- Holds one end of a 35 kg tote under a gripper. It slides 14 out to hold and 14 back to let go.
- x, y from the gripper's middle; z from the tote's rim.
- Tote: inner end face at x 300.5 to 303, up to 3 off centre. Two windows 60 wide at y ±105, from z -11 to -31.
- Guides at x 218 to 282: slits from z 6.9 to 10.2, open at y ±134, closed at ±140.2.
- The gripper's floor lies between, from z 0 to 3. The hooks pass down through two openings in it, x 277 to 312 and 44 wide, at y ±105.
- A crank pin, 4 across, drives it. The pin turns on a radius of 7 about x 243, y 0, and is at x 250 when shut.
- Two inductive sensors look down from z 10.6 at y -119: x 210 must see metal only when shut, x 186 only when open.
- Load: 172 N, possibly all at one window.
- 800 a year, used at every pick.

Both windows at one end must be held together, so a single plate carries two hooks. It is 3 mm 304 stainless, laser-cut and folded; the sensors see stainless steel less far than mild steel, but far enough for their 0.6 gap, and it fits the 3.3 slits with little play.

The hooks drop below the rim and turn outwards. Each is 40 wide in a 60 window. Its top lies at z -12, 1 below the window's edge, so it enters freely. The toe ends at x 311, which still holds by 5 in the largest tote pushed 3 aside. Drawn back to 297, it clears the smallest.

With all 172 N on one hook's tip, its root sees 172 x 22 / 60 = 63 MPa. The plate between hook and guide, 54 wide, sees about 55 in bending and 50 of shear from twist.

A cross slot, 4.25 wide, lets the pin move 7 to each side while it drives along x. A tail at one end carries a flag 16 wide. At each end of the stroke it covers one sensor's axis by 3 and leaves the other free.

The model, in build123d:

```python
"""Latch slide. Two hooks that slide out into the tote's windows."""

from build123d import *

Z = Vector(0, 0, 1)


def both(*values):
    return [s * v for v in values for s in (-1, 1)]


CRANK_X = 243
CRANK_R = 7
CRANK_PIN = 4
LATCH_T, LATCH_Z, LATCH_BACK, LATCH_HALF = 3, 7, 235, 140
HOOK_X, HOOK_TOE, HOOK_DROP, HOOK_Y, HOOK_W = 295, 311, 12, 105, 40
LATCH_GUIDE_X = 250
FLAG_X, FLAG_Y, FLAG_W, FLAG_STEM = 205, -119, 16, 10  # head on the slide's tail, which runs in the guide


def patch(x0, x1, y0, y1, r=0, mode=Mode.ADD):
    with Locations(((x0 + x1) / 2, (y0 + y1) / 2)):
        if r:
            RectangleRounded(abs(x1 - x0), abs(y1 - y0), r, mode=mode)
        else:
            Rectangle(abs(x1 - x0), abs(y1 - y0), mode=mode)


def folded(plane, path, t, width):
    """Sheet of thickness t along a path of right angles in its middle plane, bent at a radius of t."""
    points = [Vector(p) for p in path]
    normals = [Vector(), *(Z.cross(b - a).normalized() * t / 2 for a, b in zip(points, points[1:])), Vector()]
    left, right = ([p + (a + b) * side for p, a, b in zip(points, normals, normals[1:])] for side in (1, -1))
    with BuildSketch(plane) as section:
        Polygon(*right, *left[::-1], align=None)
        for k in range(1, len(points) - 1):
            inner, outer = (left, right) if normals[k].cross(normals[k + 1]).Z > 0 else (right, left)
            fillet(section.vertices().sort_by_distance(inner[k])[0], t)
            fillet(section.vertices().sort_by_distance(outer[k])[0], 2 * t)
    extrude(section.sketch, width / 2, both=True)


t, edge = LATCH_T, HOOK_X - 2 * LATCH_T
with BuildPart() as slide:
    with BuildSketch(Plane.XY.offset(LATCH_Z)):
        patch(LATCH_BACK, edge, -LATCH_HALF, LATCH_HALF, 3)
        patch(FLAG_X, LATCH_GUIDE_X, -LATCH_HALF, FLAG_STEM - LATCH_HALF)
        patch(FLAG_X - FLAG_W / 2, FLAG_X + FLAG_W / 2, -LATCH_HALF, FLAG_Y + FLAG_W / 2, 1)
        with Locations((CRANK_X + CRANK_R, 0)):
            SlotCenterToCenter(2 * CRANK_R + 2, CRANK_PIN + 0.25, rotation=90, mode=Mode.SUBTRACT)
    extrude(amount=t)
    for y in both(HOOK_Y):
        folded(Plane.XZ.offset(y), [(edge - 5, LATCH_Z + t / 2), (HOOK_X, LATCH_Z + t / 2), (HOOK_X, -HOOK_DROP - t / 2), (HOOK_TOE, -HOOK_DROP - t / 2)], t, HOOK_W)

result = slide.part
```
